We need the sheet for one tooth of a servo motor's stator. Twelve teeth make the ring, and each is wound by a nozzle before the ring is closed. Radii are from the motor axis.

The rotor is a ten-pole magnet, 19 mm across, turning at up to 5,000 rpm. The housing bore is 36 mm and is shrunk on with 0.05 mm. A 2 mm pin reaches in through the housing to 17.5 mm radius and must find a keyway in the back of whichever tooth it meets. Each tooth takes 17 turns of 0.7 mm wire over 0.2 mm film. Plastic end caps locate in two 1 mm pits at 12.5 and 16 mm radius. Neighbouring teeth must find each other when closed, and are then welded from outside without the bead standing proud.

A stack is 34 mm long: 67 of these and one end piece. That makes 804 a motor, 8.04 million a year.

The field alternates at 417 Hz at top speed, so thin silicon steel is needed; 0.5 mm M400-50A makes 68 layers in 34 mm. Eight million a year means a progressive die.

The die also joins the layers. Two 1 mm studs, half-sheared by 0.25 mm, press into the pits of the next layer. The pits left open at the stack's front locate an end cap.

The bore is 19.8 mm, for a 0.4 mm air gap. The tooth is 2.6 mm wide, which leaves the slot for copper, and spreads to a 4.3 mm shoe. The yoke is 2 mm deep behind the tooth. Half the tooth's flux goes each way through it, so the 1.4 mm left behind the keyway and the 1.2 mm at the joints are enough.

One edge has a round tongue of 0.35 mm radius and the other a groove 0.03 mm larger, so that the teeth line up as they close. A groove 0.2 mm deep at each outer corner keeps the weld below the back.

CAD program (FreeCAD, mm):

```python
"""Stator lamination. Two half-sheared studs stand up from it; the die presses them into the pits of the next layer."""

import math
import FreeCAD as App
import Part
from FreeCAD import Vector

FRAME = 40
HALF = FRAME / 2
DOWEL_D = 2
DOWEL_PLAY = 0.1
SLOTS = 12
SHEET_T = 0.5
STATOR_D, SHRINK_FIT, STATOR_BORE = 36, 0.05, 19.8  # the housing goes on at 160 C, and keeps half of its grip at 88 C
TOOTH_W, SHOE_W, SHOE_TIP_X, SHOE_X, YOKE_X, SLOT_R = 2.6, 4.3, 10.3, 10.6, 16, 0.25
TOOTH_EDGE = 180 / SLOTS
TONGUE_AT, TONGUE_R, TONGUE_PLAY = 17.15, 0.35, 0.03
SEAM_R, SEAM_DEPTH = 0.6, 0.2  # a groove that keeps the weld under the stator's back
TOOTH_KEYWAY_X = 17.4  # its floor
INTERLOCKS, INTERLOCK_D, INTERLOCK_H, INTERLOCK_FIT = [(12.5, 0), (16, 0)], 1, 0.25, 0.02


def polar(radius, angle):
    return radius * math.cos(math.radians(angle)), radius * math.sin(math.radians(angle))


def slope(length, angle):
    return length * math.tan(math.radians(angle))


def mirrored(corners):
    """Completes an outline that is symmetric about x."""
    return [(x, -y) for x, y in corners] + corners[::-1]


def upright(shape):
    return [e for e in shape.Edges if e.BoundBox.ZLength > SHEET_T / 2]


def disc(radius, x=0, y=0):
    """A disc as thick as the sheet, with its seam line towards -y, clear of the tooth's walls."""
    centre = Vector(x, y, 0)
    return Part.makeCylinder(radius, SHEET_T, centre).rotated(centre, Vector(0, 0, 1), -90)


def make_tooth():
    """One tooth with its share of the yoke: a tongue on one edge, a groove on the other, a keyway in its back."""
    corners = mirrored([(STATOR_BORE / 2 - 1, SHOE_W / 2), (SHOE_TIP_X, SHOE_W / 2), (SHOE_X, TOOTH_W / 2), (YOKE_X, TOOTH_W / 2),
                        (YOKE_X, slope(YOKE_X, TOOTH_EDGE)), polar(HALF, TOOTH_EDGE)])
    points = [Vector(x, y, 0) for x, y in corners]
    tooth = Part.Face(Part.makePolygon(points + points[:1])).extrude(Vector(0, 0, SHEET_T))
    slot_corners = [e for e in upright(tooth)
                    if SHOE_TIP_X - 0.01 < e.CenterOfMass.x < YOKE_X + 0.01 and abs(e.CenterOfMass.y) < SHOE_W / 2 + 0.01]
    tooth = tooth.makeFillet(SLOT_R, slot_corners)

    tooth = tooth.common(disc((STATOR_D + SHRINK_FIT) / 2))
    tooth = tooth.cut(disc(STATOR_BORE / 2))
    tooth = tooth.fuse(disc(TONGUE_R, *polar(TONGUE_AT, TOOTH_EDGE))).removeSplitter()
    tooth = tooth.cut(disc(TONGUE_R + TONGUE_PLAY, *polar(TONGUE_AT, -TOOTH_EDGE)))
    for side in (-1, 1):
        tooth = tooth.cut(disc(SEAM_R, *polar(STATOR_D / 2 + SEAM_R - SEAM_DEPTH, side * TOOTH_EDGE)))

    keyway_w = DOWEL_D + DOWEL_PLAY
    keyway = Part.makeBox(DOWEL_D, keyway_w, SHEET_T, Vector(TOOTH_KEYWAY_X, -keyway_w / 2, 0))
    keyway = keyway.makeFillet(SLOT_R, upright(keyway))
    return tooth.cut(keyway)


lamination = make_tooth()
for x, y in INTERLOCKS:
    lamination = lamination.cut(Part.makeCylinder(INTERLOCK_D / 2, INTERLOCK_H, Vector(x, y, 0)))
    lamination = lamination.fuse(Part.makeCylinder((INTERLOCK_D + INTERLOCK_FIT) / 2, INTERLOCK_H, Vector(x, y, SHEET_T)))

result = lamination.removeSplitter()
Part.show(result)
```
